A 50 kg indoor inspection robot, 200 a year, needs the floor that joins its running gear to its upper works, 100 mm up inside a 532 x 322 mm skirt. From the drive axle's middle (x forward, y sideways) it takes M10 rear castors at (-203, ±142), their wheels trailing 33 mm; pivot brackets at (78, ±31), M6 at y ±39 and 4 mm dowels at y ±17, all at x 62.5 and 93.5; M6 posts at (-212, ±92), (-122, ±112), (150, ±92); M8 stop screws at (-62, ±64); M5 battery fixings at (120, ±66), (221.5, ±66); M4 screws for the feet cemented into the skirt at (-125, ±151), (244, ±151); cable grommets in 13 mm holes at (-48, 0), (-242, ±66); and M4 fixings for socket (-11, ±15), driver (129 and 189, ±70), depth camera (219, ±22) and drop sensors (pairs 18 mm apart about (-231, ±97)). Wheels fill x ±84 beyond y 108, their brakes x ±43 beyond y 74.5, rocker arms x -26 to 107 beyond y 54.5, slanting to x 219 beyond y 126, all at rest, and as the rockers swing 6.5° each way, wheels and brakes shift up to 5 mm along x and the arms about 3 mm; a heavy lift stands behind the axle, and the rear castors carry 320 N together in a jolt.

Nearly everything bolts to this piece, so I make it one flat plate with no bends, 530 x 320 mm. Steel suits it: the weight lies low, and threads can be cut straight into the plate. At 7.94 mm thick, an M8 thread engages about one diameter and an M6 more than that.

The outline is laser-cut round the wheels and rocker arms. A spine 107 mm wide remains between the arms, and a full-width bar closes the front. An 82 x 192 mm window behind the axle takes out 1 kg where the lift already weighs most.

Beside that window two strips of 30 mm are left. If they alone carried the rear castors, 320 N at 94 mm would give 30 N m on 630 mm³, or 48 MPa, well inside S235. The dowel holes are reamed together with the pivot brackets while one bar runs through both, so that both rockers share one axis. Edges are broken on both faces before powder coating.

The model, in FreeCAD:

```python
"""Base plate."""

import math
import FreeCAD as App
import Part
from FreeCAD import Vector


def grid(across, up, x=0, y=0):
    """The corners of a rectangle about x, y."""
    return [(x + i * across / 2, y + j * up / 2) for i in (-1, 1) for j in (-1, 1)]


def pair(*points):
    """Each point on the right, then on the left."""
    return [(x, side * y) for side in (-1, 1) for x, y in points]


def moved(points, x=0, y=0):
    return [(u + x, v + y) for u, v in points]


CLEAR = {1.6: 1.8, 3: 3.4, 4: 4.5, 5: 5.5, 6: 6.6, 8: 8.4, 10: 10.5}
PAD_GAP = 2.8
WIDTH = 330
WALL = 4
SKIRT_Z = 100
INNER_W = WIDTH - 2 * WALL
FOOT_SIZE, FOOT_X = (30, 20, 12), (-125, 244)
SKIRT_FEET = pair(*[(x, (INNER_W - FOOT_SIZE[1]) / 2) for x in FOOT_X])
BASE_SIZE = (530, 320)
BASE_T = 7.94
BASE_WINDOWS = [((-149, 0), (82, 192)), ((-215, 0), (26, 56))]  # the plate is opened up behind the axle, so that the weight lies near the middle
CHASSIS_POSTS = pair((-212, 92), (-122, 112), (150, 92))
WHEEL_D = 170
ARM_T = 19.05
ARM_Y = 64
ARM_NOSE = 106
PIVOT_X = 78
BUSH_FLANGE = (24, 1)
END_PLAY = 0.2
PIVOT_BRACKET = (44.45, 44.45, 33)
PIVOT_HOLES = [(-15.5, 8), (15.5, 8)]
PIVOT_DOWELS = [(-15.5, -14), (15.5, -14)]
PIVOT_REACH = PIVOT_BRACKET[1] / 2 + BUSH_FLANGE[1] + END_PLAY
PIVOT_BRACKET_Y = ARM_Y - ARM_T / 2 - PIVOT_REACH
TAIL_X = -62
CASTORS = grid(406, 284)
BATTERY = (226, 96, 70)
BATTERY_X = 112
TRAY_Y = 66
TRAY_X, FLANGE_X = (BATTERY_X - BATTERY[0] / 2, BATTERY_X + BATTERY[0] / 2 + PAD_GAP), ARM_NOSE + 6
GATE_POST = (12.7, 19.05, 30)
TRAY_HOLES, GATE_POSTS = pair((FLANGE_X + 8, TRAY_Y)), pair((TRAY_X[1] - GATE_POST[0] / 2, TRAY_Y))
SOCKET = (20, 44, 38)
SOCKET_TAPS = pair((0, 15))
SOCKET_X = TRAY_X[0] - SOCKET[0] / 2
DRIVER_X = 159
DRIVER_HOLES = grid(60, 140)
DEPTH_X = 238
DEPTH_FOOT_HOLES = pair((-19, 22))
DROP_AT = (-248, 100)
DROP_TOE = 9
DROP_FOOT_HOLES = pair((-17, 9))
GROMMETS = [(-48, 0), *pair((-242, 66))]
UP = Vector(0, 0, 1)


def outline(corners):
    """A polygon; a corner's third number is its radius."""
    points = [Vector(x, y, 0) for x, y, radius in corners]
    arcs = []
    for i, (x, y, radius) in enumerate(corners):
        corner = points[i]
        back = (points[i - 1] - corner).normalize()
        ahead = (points[(i + 1) % len(points)] - corner).normalize()
        half = back.getAngle(ahead) / 2
        inward = (back + ahead).normalize()
        reach = radius / math.tan(half)
        start = corner + back * reach
        middle = corner + inward * (radius / math.sin(half) - radius)
        end = corner + ahead * reach
        arcs.append((start, middle, end))
    edges = []
    for i, (start, middle, end) in enumerate(arcs):
        edges.append(Part.Arc(start, middle, end).toShape())
        edges.append(Part.LineSegment(end, arcs[(i + 1) % len(arcs)][0]).toShape())
    return Part.Face(Part.Wire(edges))


def drills(diameter, points):
    return [Part.makeCylinder(diameter / 2, BASE_T, Vector(x, y, 0)) for x, y in points]


DROP_SEATS = [App.Placement(Vector(x, y, SKIRT_Z), App.Rotation(UP, math.copysign(180 - DROP_TOE, y))) for x, y in pair(DROP_AT)]
PIVOT_SCREWS, PIVOT_PEGS = [pair(*moved(points, PIVOT_X, PIVOT_BRACKET_Y)) for points in (PIVOT_HOLES, PIVOT_DOWELS)]
DROP_SCREWS = [tuple(seat.multVec(Vector(*hole, 0)))[:2] for seat in DROP_SEATS for hole in DROP_FOOT_HOLES]
BASE_TAPS = {4: moved(DRIVER_HOLES, DRIVER_X) + moved(DEPTH_FOOT_HOLES, DEPTH_X) + DROP_SCREWS, 5: TRAY_HOLES, 6: PIVOT_SCREWS, 8: pair((TAIL_X, ARM_Y))}
BASE_CLEARS = {4: moved(SOCKET_TAPS, SOCKET_X), 5: GATE_POSTS + SKIRT_FEET, 6: CHASSIS_POSTS}  # the cemented feet have room to stray


def make_base_plate():
    x, y, well, way = BASE_SIZE[0] / 2, BASE_SIZE[1] / 2, WHEEL_D / 2 + 8, ARM_Y - ARM_T / 2 - 1.2
    side = [(25 - x, 52, 6), (-x, 52, 6), (-x, y, 6), (-182, y, 5), (-182, 126, 8), (-142, 126, 8), (-142, y, 5),
            (-well, y, 3), (-well, ARM_Y + 14, 8), (TAIL_X + 12, ARM_Y + 14, 6), (TAIL_X + 12, way, 8), (ARM_NOSE + 5, way, 4), (ARM_NOSE + 5, 75, 8), (136, 106, 8), (226, 106, 8), (226, y, 3), (x, y, 6)]
    plate = outline([*[(u, -v, r) for u, v, r in side], *side[::-1]]).extrude(UP * BASE_T)
    cuts = []
    for (u, v), (across, up) in BASE_WINDOWS:
        a, b = across / 2, up / 2
        window = outline([(u - a, v - b, 8), (u + a, v - b, 8), (u + a, v + b, 8), (u - a, v + b, 8)])
        cuts.append(window.extrude(UP * BASE_T))
    cuts += drills(CLEAR[10], CASTORS[:2])
    cuts += drills(4, PIVOT_PEGS)
    for size, points in BASE_CLEARS.items():
        cuts += drills(CLEAR[size], points)
    for size, points in BASE_TAPS.items():
        cuts += drills(size, points)
    cuts += drills(13, GROMMETS)
    return plate.cut(cuts)


result = make_base_plate()
Part.show(result)
```
